A driverless truck has a sprung rear bumper on two sliding rods. Design the housing that guides one rod; 80 a year.

Measure along the rod from the housing's outer end.
- The rod is 20 mm across and 250 mm long, with 50 mm of travel. A 40 mm disc on its inner end stops it against the housing at rest, so the housing is 200 mm long.
- The truck's 5 mm rear wall has its outer face at 130 mm, with a 40.5 mm hole.
- The rod runs in bought ball bushes 20 × 32 × 42, rated 882 N.
- A 31 mm spring round the rod is 40 mm long when the bumper is fully in, and must then fit inside.
- An M12 × 1 switch feels a waist in the rod, at 92 mm at rest. Waist and ramps span 14 mm and must never enter a bush.
- A corner hit presses with 141 N, 430 mm off centre, shared by two rods.

A corner hit tries to cock the rod, so the bushes stand far apart: at 40 to 82 mm and 157 to 199 mm, 117 mm between centres. Each then takes 141 × 430 / 2 / 117 = 259 N, against 882.

The first 40 mm of the front seat is left free as the spring's pocket, so one 32.02 mm bore serves both. Between the seats the bore is 22 mm, which gives each bush a shoulder. The waist and its ramps move from 85 to 149 mm and stay between the bushes.

Everything is round and concentric, so it is turned from S235 bar, which also welds well to the wall. The outside is 45 mm up to the wall and 40 mm beyond, so the step locates it at 130 mm. At the switch the wall is 11.5 mm thick and holds the M12 × 1 thread.

The model, in CadQuery:

```python
"""Bumper guide."""

import cadquery as cq

LEAD_IN = 0.5
BODY_X0 = -730
BUMPER_X = -915
BUMPER_T = 5
BUMPER_TRAVEL = 50
BUMPER_ROD_X = BUMPER_X + BUMPER_T
GUIDE_X0 = BUMPER_ROD_X + BUMPER_TRAVEL
GUIDE_L = 200
GUIDE_D = 40
GUIDE_COLLAR = 45
GUIDE_BORE = 22
GUIDE_POCKET = 40
BALL_BUSH, BALL_BUSH_SEAT, BALL_BUSH_Z = (20, 32, 42), 32.02, (GUIDE_POCKET, GUIDE_L - 43)  # bore, outside, length; its H7 seat; where each starts in the guide
SWITCH_X = -768
SWITCH_THREAD = 12


def half_section(*corners):
    """The half section (radius, z) of a round piece."""
    return cq.Workplane("XZ").polyline(corners).close()


collar, seat, bore = BODY_X0 - GUIDE_X0, BALL_BUSH_SEAT / 2, GUIDE_BORE / 2
low, high = BALL_BUSH_Z[0] + BALL_BUSH[2], BALL_BUSH_Z[1]
guide = half_section(
    (seat + LEAD_IN, 0),
    (GUIDE_COLLAR / 2, 0),
    (GUIDE_COLLAR / 2, collar),
    (GUIDE_D / 2, collar),
    (GUIDE_D / 2, GUIDE_L - LEAD_IN),
    (GUIDE_D / 2 - LEAD_IN, GUIDE_L),
    (seat + LEAD_IN, GUIDE_L),
    (seat, GUIDE_L - LEAD_IN),
    (seat, high),
    (bore, high),
    (bore, low),
    (seat, low),
    (seat, LEAD_IN),
).revolve(360, (0, 0), (0, 1))
switch_hole = (
    cq.Workplane("YZ")
    .center(0, SWITCH_X - GUIDE_X0)
    .circle(SWITCH_THREAD / 2)
    .extrude(GUIDE_COLLAR)
)

result = guide.cut(switch_hole)
```
